This part ties the two skins of a foam-filled plastic float together and holds an M10 eye bolt at each end. Three per float, 120 a year.

Take the deck's top as datum, measuring down. The deck is 6 mm thick. The floor's inner face lies at 115 mm and its outer face at 119 mm. A 3 mm steel plate lies against the inside of each skin, and skins and plates have 17 mm holes. Outside each skin sits a rubber gasket, 4 mm thick when free, which must end up squeezed to 3.2 mm however hard the eye bolt is tightened.

The eye bolts have 17 mm of thread, of which 2.5 to 3 mm is lost in a washer or plate. The upper eye takes a third of a 47 kg hanging unit, the lower one a mooring rope that pulls 200 N sideways. Wet, at times brackish.

Load comes in at both ends and must reach both skins, so one solid bar runs right through. It is turned from 316L bright bar and then passivated. 304 would stand fresh water, but brackish water pits it in the crevices under gasket and washer; with its 2 % of molybdenum, 316L bears several times as much salt there. The eye bolts, and the washer or plate under each, share those crevices, so their designer is asked for 316L too.

The middle is 20 mm across and the ends 16 mm. The two shoulders are 103 mm apart and bear on the inner plates, so the eyes' loads spread over plate and skin and don't crush the foam.

The post is 125.4 mm long. Each end therefore stands 3.2 mm proud of its skin, and washer or plate comes to rest on steel there. The gasket is squeezed by a fifth, and tightening harder can't change that.

Each end is tapped M10, 20 mm deep, so the eye bolt seats before it reaches the end of the thread. The 16 mm ends leave 3 mm of wall round it.

The model, in build123d:

```python
"""Anchor post, of 316L stainless steel. The origin is the centre of its lower end, 122.2 mm below the deck's top, and z points up."""

from math import radians, tan
from build123d import *

THREAD = {4: (0.7, 3.3, 4.5), 5: (0.8, 4.2, 5.5), 6: (1, 5, 6.6), 8: (1.25, 6.8, 9), 10: (1.5, 8.5, 11), 12: (1.75, 10.2, 13.5)}
TIP_ROOM = 3  # pitches of drilled hole under a thread
EDGE = 0.5  # broken edge of turned pieces
FLOAT_H = 120
DECK_T = 6
HULL_WALL = 5
GASKET_SEAT_T = 4
GASKET_SEAT_Z = HULL_WALL - GASKET_SEAT_T
EYE = EYE_M, EYE_D, EYE_BORE, EYE_COLLAR, EYE_SHANK = 10, 45, 25, 25, 17
EYE_TAP = 20
POST_D = 20
POST_END_D = 16
BACKING_T = 3
GASKET_SET = 3.2
POST_L = FLOAT_H - GASKET_SEAT_Z + 2 * GASKET_SET
POST_LOW = GASKET_SET + GASKET_SEAT_T + BACKING_T
POST_HIGH = POST_L - GASKET_SET - DECK_T - BACKING_T


def section(points):
    """A half section through the axis, from (radius, z) corners; a third number rounds that corner."""
    with BuildSketch(Plane.XZ) as sketch:
        Polygon(*[p[:2] for p in points], align=None)
        for p in points:
            if len(p) > 2:
                fillet(sketch.vertices().sort_by_distance((p[0], p[1], 0))[0], p[2])
    return sketch.sketch


def drilled_depth(size, depth):
    return depth + TIP_ROOM * THREAD[size][0]


def tapped(size, depth):
    """The room of a blind tapped hole that goes down from the origin."""
    core, floor = THREAD[size][1] / 2, drilled_depth(size, depth)
    with BuildPart() as hole:
        revolve(section([(0, 0), (size / 2, 0), (size / 2, -depth), (core, -depth), (core, -floor), (0, -floor - core * tan(radians(20)))]), Axis.Z)
    return hole.part


end, r = POST_END_D / 2, POST_D / 2
with BuildPart() as post:
    revolve(section([(0, 0), (end - EDGE, 0), (end, EDGE), (end, POST_LOW), (r, POST_LOW), (r, POST_HIGH), (end, POST_HIGH), (end, POST_L - EDGE), (end - EDGE, POST_L), (0, POST_L)]), Axis.Z)
    with Locations(Pos(0, 0, POST_L), Rot(180, 0, 0)):
        add(tapped(EYE_M, EYE_TAP), mode=Mode.SUBTRACT)

result = post.part
```
